This door covers the settings of a motor starter. Datum: hinge axis at mid-height; x right, y up, z outwards.

- Recess to close: x -5 to 120.5, y ±106 mm. Its floor is at z -3 (-4.2 up to x 5), the surrounding face at z 4.
- Ten spring clips, 1.6 mm thick and reaching z 3, grip 3 mm pins on the axis. They sit 6.3 mm either side of y 0, ±35.5 and ±71.
- Open at least 90° without a tool. Stop pads stand at x -4.7, up to z 4.
- A fixed panel (x 39 to 83, y ±15.5, top at z 2) must stay visible.
- A seal eye stands at x 101.5, y 0, up to z 2; the wire runs along y.
- A 13 mm wide opening in the floor, x 113.5 to 117.9, has a holding edge at x 117.1, z -14.
- Installers may later cut a display window: x 13 to 115, y 36 to 99.
- A marker tag sits on the door's face: x 48.5 to 70.5, y -100 to -91.
- 20,000 a year.

The door needs pins, a catch and a wire channel on one plate, so I mould it in PC-ABS with 2 mm walls. One small slide frees the catch.

The clips reach almost to the outer face, so each passes through a 2.4 mm slit, bridged by a moulded 3 mm pin. At the open stop, 10 N at the free edge acts 120 mm from the axis while the pads bear only about 4.7 mm from it. That is some 250 N, shared by ten knuckles, and two ribs behind each lead it into the plate.

The catch is a tongue 17 mm long, 10 wide and 1.5 thick. Its barb overlaps the edge by 0.9 mm, which strains the root about 0.9%. Both sides of the barb are ramped, so a pull frees it. The right-hand skirt is left out over 46 mm for fingertips.

The window clears the panel by 0.8 mm. Two ramps lead the seal wire under bridges to the eye. Grooves 0.3 mm deep mark the display cut-out.

The model, in build123d:

```python
"""Door. The origin lies 35.5 to the right of the hinge axis and 148 behind it, at mid-height."""

from math import radians, tan
from build123d import *

WIDTH = 170
DEPTH = 152
SIDE = WIDTH / 2
DRAFT = 0.5
CORNER = 1.5
DECK = 145
FRAME_Y = 106
PANEL_X = (3.5, 47.5)
PANEL_Y = 15.5
DOOR_WALL, KNUCKLE_R, HINGE_X = 2, 4, -35.5
HINGE_Z = DEPTH - KNUCKLE_R
HINGES, SLIT = [35.5 * i + s * 6.3 for i in range(-2, 3) for s in (-1, 1)], 2.4
PIN_D = 3
BAND_X, BAND_Y, BAND_FLOOR, BAND_EDGE, BAND_CROWN = -24, (-32, 28), 26, 148.2, 150.5
CUT_OUT_X, CUT_OUT_Y = [-22.5, -6, 62, 79.5], [36, 70.5, 99]
LABEL_X, LABEL_Y, GRIP = (13, 35), (-100, -91), 23
SEAL_X, SEAL_W, SEAL_Y = 66, 7.5, 15.5
CATCH_X = 81.5
CATCH_W = 10
CATCH_T = 1.5
STRIKE = 134
CUT = Mode.SUBTRACT
ENDS = [Rot(0, 0, 0), Rot(0, 0, 180)]


def span(size, middle=0):
    return middle - size / 2, middle + size / 2


def grown(limits, by):
    return limits[0] - by, limits[1] + by


def pad(x, y, z, r=0, draft=DRAFT, on=Plane.XY, mode=Mode.ADD):
    """A rectangle drawn at z[0] and extruded to z[1], narrowing by the draft."""
    with BuildPart(mode=Mode.PRIVATE) as feature:
        with BuildSketch() as sketch:
            Rectangle(x[1] - x[0], y[1] - y[0])
            if r:
                fillet(sketch.vertices(), r)
        extrude(amount=abs(z[1] - z[0]), taper=draft)
    add(on.location * Location((sum(x) / 2, sum(y) / 2, z[0]), (180 * (z[1] < z[0]), 0, 0)) * feature.part, mode=mode)


def block(x, y, z, r=0, on=Plane.XY, mode=Mode.ADD):
    pad(x, y, z, r, 0, on, mode)


def peg(d, z, draft=0, on=Plane.XY, mode=Mode.ADD):
    """A circle drawn at z[0] and extruded to z[1], narrowing by the draft."""
    height = abs(z[1] - z[0])
    solid = Solid.make_cone(d / 2, d / 2 - height * tan(radians(draft)), height) if draft else Solid.make_cylinder(d / 2, height)
    add(on.location * Location((0, 0, z[0]), (180 * (z[1] < z[0]), 0, 0)) * solid, mode=mode)


def prism(corners, on, limits, mode=Mode.ADD):
    """An outline of corners (u, v) or (u, v, radius), extruded between two offsets of a plane."""
    with BuildPart(mode=Mode.PRIVATE) as feature:
        with BuildSketch(on.offset(limits[0])) as sketch:
            Polygon(*[c[:2] for c in corners], align=None)
            for u, v, radius in (c for c in corners if len(c) == 3):
                fillet(sketch.vertices().sort_by_distance((u, v))[0], radius)
        extrude(amount=limits[1] - limits[0], dir=on.z_dir)
    add(feature.part, mode=mode)


def door_form(inset):
    """The door's outside, or with its wall as inset the room behind it."""
    with BuildPart() as form:
        pad(grown((HINGE_X - KNUCKLE_R, SIDE - 0.4), -inset), span(2 * (FRAME_Y - 0.5 - inset)), (HINGE_Z, DEPTH - inset))
        fillet(form.edges().group_by(Axis.Z)[-1].sort_by(Axis.X)[0], KNUCKLE_R - inset - 0.1)
        fillet(form.edges().group_by(Axis.Z)[-1].sort_by(Axis.X)[-1], 0.5 if inset else CORNER)
        with BuildSketch(Plane.YZ.offset(BAND_X - inset)):
            with BuildLine():
                floor, (low, high) = BAND_FLOOR + inset / 2, grown(BAND_Y, inset / 2)
                crown = ThreePointArc((-floor, BAND_EDGE - inset), (0, BAND_CROWN - inset), (floor, BAND_EDGE - inset))
                Polyline(crown @ 1, (high, DEPTH - inset), (high, DEPTH + 1), (low, DEPTH + 1), (low, DEPTH - inset), crown @ 0)
            make_face()
        band = extrude(amount=SIDE - 0.4 - BAND_X + inset, dir=(1, 0, 0), mode=CUT)
    return form.part, band


def seal_ramp(mode):
    prism([(6, DEPTH), (6.3, DECK), (7.5, DECK), (7.6, HINGE_Z - 0.8), (SEAL_Y, BAND_CROWN - 1), (SEAL_Y, DEPTH)], Plane.YZ, span(SEAL_W), mode)


edge, half = SIDE - 0.4, FRAME_Y - 0.5
(outside, band), (room, band_back) = door_form(0), door_form(DOOR_WALL)
groove = (DEPTH, DEPTH - 0.3)
with BuildPart() as knuckle:
    peg(2 * KNUCKLE_R - 0.2, span(10), on=Plane.XZ)
    block((0, KNUCKLE_R), span(10), (0, KNUCKLE_R))
    pad(span(10), span(SLIT + 3), (KNUCKLE_R - 1, -KNUCKLE_R), draft=1, mode=Mode.INTERSECT)
    with GridLocations(0, SLIT + 1.45, 1, 2):  # ribs lead the stop's load into the plate
        pad((0, 32), span(1.2), (KNUCKLE_R - DOOR_WALL + 0.5, -2.4), draft=1)
with BuildPart() as door:
    add(band_back)
    split(bisect_by=Plane.XY.offset(HINGE_Z), keep=Keep.BOTTOM)
    add(outside)
    add(room, mode=CUT)
    for skirt in ((-half, -GRIP), (GRIP, half)):
        block((edge - DOOR_WALL, edge), skirt, (HINGE_Z, DECK))
    block(grown(PANEL_X, 0.8), grown((-PANEL_Y, PANEL_Y), 0.8), (DEPTH, DECK), r=0.8, mode=CUT)
    with Locations(*[(HINGE_X, y, HINGE_Z) for y in HINGES]):
        add(knuckle.part)
        for z in (-5, 5):
            pad(span(10), span(SLIT), (z, 0), draft=1, mode=CUT)
        peg(PIN_D, span(SLIT), on=Plane.XZ)
    add(band, mode=CUT)
    # Lines along which the installer cuts out a display's window, and the seat of a marker tag
    for x in CUT_OUT_X:
        block(span(0.8, x), grown((CUT_OUT_Y[0], CUT_OUT_Y[-1]), 0.4), groove, mode=CUT)
    for y in CUT_OUT_Y:
        block((CUT_OUT_X[0], CUT_OUT_X[-1]), span(0.8, y), groove, mode=CUT)
    block(LABEL_X, LABEL_Y, groove, mode=CUT)
    for x in grown(LABEL_X, -0.5):
        block(span(1, x), grown(LABEL_Y, -1.5), (DEPTH, HINGE_Z), mode=CUT)
    # Channel for the seal wire: two ramps lead under two bridges to the housing's eye
    with Locations((SEAL_X, 0)):
        block(span(SEAL_W), span(5), (DEPTH, DECK), mode=CUT)
        with Locations(*ENDS):
            prism([(6.3, HINGE_Z + 1), (6.4, DECK + 0.5), (7.5, DECK + 0.5), (SEAL_Y + 1, HINGE_Z - 0.5), (SEAL_Y + 1, HINGE_Z + 1)], Plane.YZ, span(SEAL_W + 3))
            seal_ramp(CUT)
    # Catch: a tongue whose barb has a ramp on both sides
    block((CATCH_X - CATCH_T, edge - 1), span(CATCH_W), (HINGE_Z + 1, HINGE_Z))
    pad((CATCH_X - CATCH_T, CATCH_X), span(CATCH_W), (HINGE_Z, STRIKE - 3))
    prism([(CATCH_X - 0.3, STRIKE + 0.35), (CATCH_X + 1, STRIKE - 0.7), (CATCH_X + 1, STRIKE - 1), (CATCH_X - 0.3, STRIKE - 3)], Plane.XZ, span(CATCH_W - 2))

result = door.part
```
